- Holds a slotted optical switch beside a linear stage, where a flag on the carriage passes through its fork.
- Datum: z = 0 at a groove in the base's side; y outward from that side; x = 0 at the fork.
- The groove takes M3 square nuts, and the switch must be adjustable along it.
- The switch stands on z 7, centred on y 9.5, and is 13.6 mm wide. Its two M3 screws are 7 mm apart across y and 7 mm to one side of the fork. Some switches face +x and some −x.
- A moving chain holder passes at y 17.2.
- Someone may press on the outer edge with 50 N.
- 1,200 a year.

One bend is enough: a foot against the base and a shelf under the switch. It is cut by laser from 1.52 mm 304 stainless, bent, drilled and tumbled.

The shelf ends at y 16.3, flush with the switch, and so stays 0.9 mm clear of the chain holder. It has four holes, at x ±7, so the same bracket takes a switch facing either way. Two holes in the foot, 14 mm apart, meet nuts in the groove. Loosened, the whole bracket slides to set the switching point. The shelf's inner two holes start 1.3 mm from the bend's curve and the foot's two 2.3 mm, less than the usual two thicknesses, 3 mm, so bending can pull them oval. These four must be cut at 2.5 mm and drilled to 3.4 mm after bending.

The bracket is 22 mm wide. Under 50 N on the edge the weakest section is through the foot's holes, where 15.2 mm is left: 50 × 15.5/(15.2 × 1.52²/6) = 132 MPa, below the yield of 304.

The model, in build123d:

```python
"""Switch bracket. z = 0 is the groove in the base's side. Here y points into the base, so the bracket lies at negative y."""

from build123d import *

CLEAR = {3: 3.4, 4: 4.5, 5: 5.5, 6: 6.5, 8: 9}
SLOT_Z = (13.5, 32.5)
SHEET = 1.52
CORNER_R = 1.5
SWITCH_Y, SWITCH_Z = -9.5, 39.5
SHELF_L, SHELF_OUT, SHELF_FOOT = 22, 16.3, 4.5
EAR_X = 7
EAR_SPAN = 7
AHEAD = (1, 0, 0)
FAR = (0, 1, 0)


def row(pitch, count):
    return [(i - (count - 1) / 2) * pitch for i in range(count)]


def pair(span):
    return row(span, 2)


def grid(xs, ys):
    return [(x, y) for x in xs for y in ys]


def shelf_holes():
    return grid(pair(2 * EAR_X), [SWITCH_Y + y for y in pair(EAR_SPAN)])


def aim(point, way):
    """A place whose z points along way, with its x level."""
    return Plane(point, x_dir=FAR if way[0] else AHEAD, z_dir=way).location


def level(points, z):
    return Locations(*[(x, y, z) for x, y in points])


def folded(points, length, thickness=SHEET, plane=Plane.YZ, free_ends=(0, -1)):
    """Sheet bent along the middle line through points, centred on the plane, with the corners of its free ends rounded."""
    with BuildPart() as sheet:
        with BuildSketch(plane):
            with BuildLine():
                FilletPolyline(*points, radius=1.5 * thickness)
            trace(line_width=thickness)
        extrude(amount=length / 2, both=True)
        corners = [plane.from_local_coords((*points[end], side)) for end in free_ends for side in pair(length)]
        fillet([min(sheet.edges(), key=lambda edge: (edge.center() - corner).length) for corner in corners], CORNER_R)
    return sheet.part


m, top = SHEET / 2, SWITCH_Z - SLOT_Z[1]
with BuildPart() as part:
    add(folded([(-m, -SHELF_FOOT), (-m, top - m), (-SHELF_OUT, top - m)], SHELF_L))
    with level(shelf_holes(), top):
        Hole(CLEAR[3] / 2)
    with Locations(*[aim((x, 0, 0), FAR) for x in pair(2 * EAR_X)]):
        Hole(CLEAR[3] / 2)

result = part.part
```
